If a truck's forks land on something while the mast comes down, the moving masts must not keep sinking and let the chains go slack. I want a stop inside the rail that comes to rest on the next stage's roller.

The rail is a channel, 122 mm clear between flanges that stand 30 mm from the web's inner face. The next rail slides past 33 mm from that face. The roller is 121.5 mm in diameter and fills 0.3 to 27 mm from the web. At the end of its normal run its centre is 95 mm below the rail's top in one mast and 265 mm in the other; the stop should act 15 mm later. Two stops together may carry both moving masts, 4.9 kN. There are four in each truck, 800 a year. The rails are painted after welding.

The stop is a solid block across the channel: 121 x 29 x 15 mm, laser-cut from S355 and welded in.

It has 0.5 mm of room at each flange, so it drops in without fitting. It reaches 29 mm from the web, 1 mm short of the flange edges, which covers the roller's full width and stays 4 mm clear of the passing rail.

Its lower face is 76 mm above the roller's last normal centre. The roller's radius is 60.75 mm, so the gap is 15 mm. At 15 mm thick the block still ends 4 mm below the rail's top in the higher of its two places.

Half of 4.9 kN acts about 14 mm from the web. That is 34 Nm on a section of 121 x 15² / 6 = 4,540 mm³, or under 8 MPa. Stress doesn't set the thickness; the block is simply easy to weld and hard to bend.

The block alone doesn't meet the need at part height. While the masts are up, the fork carriage is at the top of the inner mast, so the inner mast's stops act after 15 mm. But the inner mast runs 2,450 mm in the middle one. If the forks land with the masts half raised, the middle mast can sink its whole 1,225 mm without its stops touching a roller. That leaves 2.4 m of slack in the mast chains, and the inner mast and forks can drop as far if what holds them gives way. The truck already shuts its lowering lock when the lift pressure falls while the lift encoders stand still. That doesn't help here, because the mast's encoder runs on with the sinking middle mast. So the designer of the chain anchors is asked for a slack-chain switch on each of the two mast chains, at its anchor on the outer mast. It is to go by the chain's pull, as the slack may gather beyond the sheave, and to open within 10 mm of slack, when the middle mast has sunk 5 mm. Both switches belong in series with the coil of the lowering lock in the valve block. The lock shuts without current, so either switch shuts it, and so does a broken lead. The mast then sinks only while the valve closes. At part height the need is met only with these switches, and no truck may be built without them.

The model, in FreeCAD:

```python
"""Mast stop. Welded into a channel above its upper roller's run. When the forks land, a mast hangs on these once the roller is 15 past its run; until then only the lowering lock can keep the chains from going slack, and at part height it needs a slack-chain switch on each mast chain for that.
y is measured from the web's outer face, so the block starts at 14, on the inner face; z = 0 is its lower face"""

import FreeCAD as App
import Part
from FreeCAD import Vector

RAIL_W, RAIL_H, RAIL_T = 150, 44, 14  # one rolled channel for legs and masts; flanges as thick as the web
TIE_T = 15

half = RAIL_W / 2 - RAIL_T - 0.5
block = Part.makeBox(2 * half, RAIL_H - 1 - RAIL_T, TIE_T, Vector(-half, RAIL_T, 0))
upright = [e for e in block.Edges if abs(e.CenterOfMass.z - TIE_T / 2) < 1e-6]

result = block.makeFillet(3, upright)
Part.show(result)
```
